Two ultraviolet tubes under a robot's nose light the floor, and this part holds their lamp holders and throws their upward light back down. The datum is the middle of the lamp field on the underside of a steel tray. The tubes are 16 mm across and 288 mm long, lie crosswise 23 mm before and behind the middle, and have their axes 17 mm down. Each holder needs a seat 10.5 mm beyond the tube's end, two screws 13 mm either side of the axis, and an 8 mm lead hole; its body is 18 mm across. The steel tray has M4 threads at 135 mm each side on the midline, and at 125 by 58 mm for a removable guard, plus 7.9 mm nuts projecting at 108 mm each side, 25 mm ahead and 41 mm behind. A scanner opening begins 67 mm ahead, and lead covers stand 156.5 mm to each side. Lamps are changed with the guard off. Build 20 a year.

The part has to be a mirror at 254 nm and a frame for four holders. Polished aluminium 1050 does both, so I fold one 1.52 mm sheet into a shallow channel. It is laser cut and bent with its protective film on, to keep the face unscratched.

The end walls put their inner faces 154.5 mm from the middle: half a tube plus the holder's 10.5 mm. They hang 29 mm deep, since a holder reaches 26 mm down. Overall the tray is 312 mm long and 132 mm wide, which takes in the guard's screws and stops just short of the scanner's opening.

Six 4.5 mm holes match the threads. Four are shared with the guard. The two on the midline belong to the tray alone, so it stays up with its lamps when the guard comes off. Four 10 mm holes clear the projecting nuts; without them the sheet couldn't lie flat against the steel.

The part in CadQuery (millimetres):

```python
"""Lamp tray. Mirror over the two floor lamps; its ends carry their holders. It has screws of its own, and stays up when the guard comes off."""

import cadquery as cq

T_COVER = 1.52
CLEAR = {3: 3.4, 4: 4.5, 5: 5.5, 6: 6.6, 8: 9}             # ISO 273 medium
SIDES = (-1, 1)
FLOOR_Y = -138
FLOOR_PITCH = 46
FLOOR_DROP = 17
FLOOR_TRAY_W = 132
FLOOR_SCREWS = [(s * 125, FLOOR_Y + k * (FLOOR_TRAY_W / 2 - 8)) for s in SIDES for k in SIDES]
LAMP_TRAY_SCREWS = [(s * 135, FLOOR_Y) for s in SIDES]
INVERTER_Y = -130
INVERTER_FEET = [(s * 108, INVERTER_Y + k * 33) for s in SIDES for k in SIDES]
T5_L = 288
HOLDER_H = 10
G5_HOLDER = (18, 13)
HOLDER_SET = HOLDER_H + 0.5                                # from a holder's seat to the tube's cap, with end play
LEAD_HOLE = 8


def shifted(points, at):
    return [(x + at[0], y + at[1]) for x, y in points]


def block(half, height, top, r):
    """A block across the tray's width, its top edges rounded as the sheet bends."""
    return (
        cq.Workplane("XY", origin=(0, 0, top - height))
        .box(2 * half, FLOOR_TRAY_W, height, centered=(True, True, False))
        .edges("|Y and >Z")
        .fillet(r)
    )


def holes(points, d, plane="XY", reach=12):
    """Holes through what lies within reach of the plane."""
    return cq.Workplane(plane).pushPoints(points).circle(d / 2).extrude(reach, both=True)


FLOOR_LAMPS_Y = [FLOOR_Y + k * FLOOR_PITCH / 2 for k in SIDES]
LAMP_TRAY_HALF = T5_L / 2 + HOLDER_SET + T_COVER

half = LAMP_TRAY_HALF
depth = FLOOR_DROP + 12
tray = (
    block(half, depth, 0, 2 * T_COVER)
    .cut(block(half - T_COVER, depth - T_COVER, -T_COVER, T_COVER))
    .cut(holes(shifted(FLOOR_SCREWS + LAMP_TRAY_SCREWS, (0, -FLOOR_Y)), CLEAR[4]))
    .cut(holes(shifted(INVERTER_FEET, (0, -FLOOR_Y)), 10))                # room for the nose tray's nuts
    .cut(holes([(y - FLOOR_Y, -FLOOR_DROP) for y in FLOOR_LAMPS_Y], LEAD_HOLE, "YZ", half + 1))
    .cut(holes([(y - FLOOR_Y + s * G5_HOLDER[1], -FLOOR_DROP) for y in FLOOR_LAMPS_Y for s in SIDES], CLEAR[3], "YZ", half + 1))
)

result = tray
```
